A toy drone's nose camera tilts by hand between two hollow drums. Each drum needs an end cap that also carries the camera's pivot, and it must go in from outside, after the camera is in place.

Measure along the tilt axis from the camera's middle. The camera's side is at 10.9 mm, with a 3.85 mm bore through a wall of about 1 mm. The drum, part of an ABS bracket, runs from 11.7 to 18.6 mm. Its inner wall is 1.1 mm thick with a 5.9 mm hole; its outer end has a 13.8 mm bore, 2.4 mm deep, with a 13.3 mm bore behind it. A greased silicone O-ring, 3.5 x 1 mm and 50 Shore, goes between cap and camera and should be squeezed by a fifth, for a friction of about 7 mN m. Keep within 25 mm of the middle. 400,000 a year, two for each craft.

The ring sets the main dimension. Squeezed by a fifth it is 0.8 mm thick, so the cap's shoulder stands at 11.7 mm, 0.8 mm from the camera's side.

In front of the shoulder is a 3.6 mm trunnion. It stretches the 3.5 mm ring slightly, so that the ring stays on while the cap is pushed through the drum, and it reaches 1.5 mm into the camera. The shoulder is 5.8 mm across and passes the 5.9 mm hole, which steadies the pivot close to the camera.

At the outer end a 13.72 mm plug fills the drum's bore, and a disc 11.6 mm across stands out to 20.8 mm. The plug's end lands on the step where the bore narrows to 13.3 mm, and so sets the ring's squeeze. Its chamfer is only 0.1 x 0.1 mm, which leaves a land 0.1 mm wide all round. A chamfer 0.2 mm wide and 0.4 mm long would start at 13.32 mm and leave no flat there: with a narrow bore 0.1 mm wider, the cap would sink 0.1 mm deeper and squeeze the ring by 0.3 mm instead of 0.2 mm. The cap is moulded in ABS and cemented to the ABS bracket. The trunnion is cored and the plug is a thin ring, so that their walls are about 1 mm thick. The shoulder runs back to the disc as a tube. Cored through the trunnion alone, it would have walls of 2.1 to 2.3 mm. The trunnion's thin wall would freeze before such a tube is packed, so it would sink, and the dip could show in the middle of the disc. The tube is therefore cored from the outer face too, with a hole that ends at 12.8 mm and widens from 3.6 mm there to 3.9 mm at its mouth, which stays in view. The trunnion's core stops at 11.7 mm, which leaves a floor and walls of about 1.1 mm. The gate is on the trunnion's end, hidden inside the camera.

The part in OpenSCAD (millimetres):

```openscad
// Drum cap. End cap of a drum. Its trunnion carries the friction ring in through the drum, and its shoulder presses it on the camera. z is the distance from the camera's middle, along the tilt axis.

$fn = 96;
eps = 0.01;

WALL = 1.1;
RIB = 1.0;
CAMERA_W = 21.8;
DRUM_X = [11.7, 18.6];
DRUM_BORE_R = 6.9;
DRUM_CAP_R = 5.8;
DRUM_CAP_X = 20.8;
TRUNNION_D = 3.6;
TRUNNION_BORE = 1.6;
SHOULDER_D = 5.8;
PLUG_L = 2.4;

face = DRUM_X[1];
tip = CAMERA_W / 2 - 1.5;
r = TRUNNION_D / 2;
plug = DRUM_BORE_R - 0.04;
ceiling = DRUM_CAP_X - 1.3;

// A profile (r, z) revolved about an upright axis.
module turned(profile) {
    rotate_extrude() polygon(profile);
}

difference() {
    // Cored from both ends, with a floor between; the plug's small chamfer leaves a land that rests on the drum's step
    turned([
        [TRUNNION_BORE / 2, tip],
        [r - 0.3, tip],
        [r, tip + 0.4],
        [r, DRUM_X[0]],
        [SHOULDER_D / 2, DRUM_X[0]],
        [SHOULDER_D / 2, DRUM_X[0] + WALL],
        [SHOULDER_D / 2 + 0.1, ceiling],
        [DRUM_CAP_R - 1.1, ceiling],
        [DRUM_CAP_R - 1.05, face - RIB],
        [plug - WALL, face - RIB],
        [plug - RIB, face - PLUG_L],
        [plug - 0.1, face - PLUG_L],
        [plug, face - PLUG_L + 0.1],
        [plug, face],
        [DRUM_CAP_R, face],
        [DRUM_CAP_R - 0.05, DRUM_CAP_X - 0.4],
        [DRUM_CAP_R - 0.45, DRUM_CAP_X],
        [r + 0.15, DRUM_CAP_X],
        [r, DRUM_X[0] + WALL],
        [0, DRUM_X[0] + WALL],
        [0, DRUM_X[0]],
        [0.7, DRUM_X[0]]
    ]);
    turned([
        [3.9, DRUM_CAP_X + eps],
        [3.9, DRUM_CAP_X],
        [4.1, DRUM_CAP_X - 0.3],
        [4.4, DRUM_CAP_X - 0.3],
        [4.6, DRUM_CAP_X],
        [4.6, DRUM_CAP_X + eps]
    ]);
}
```
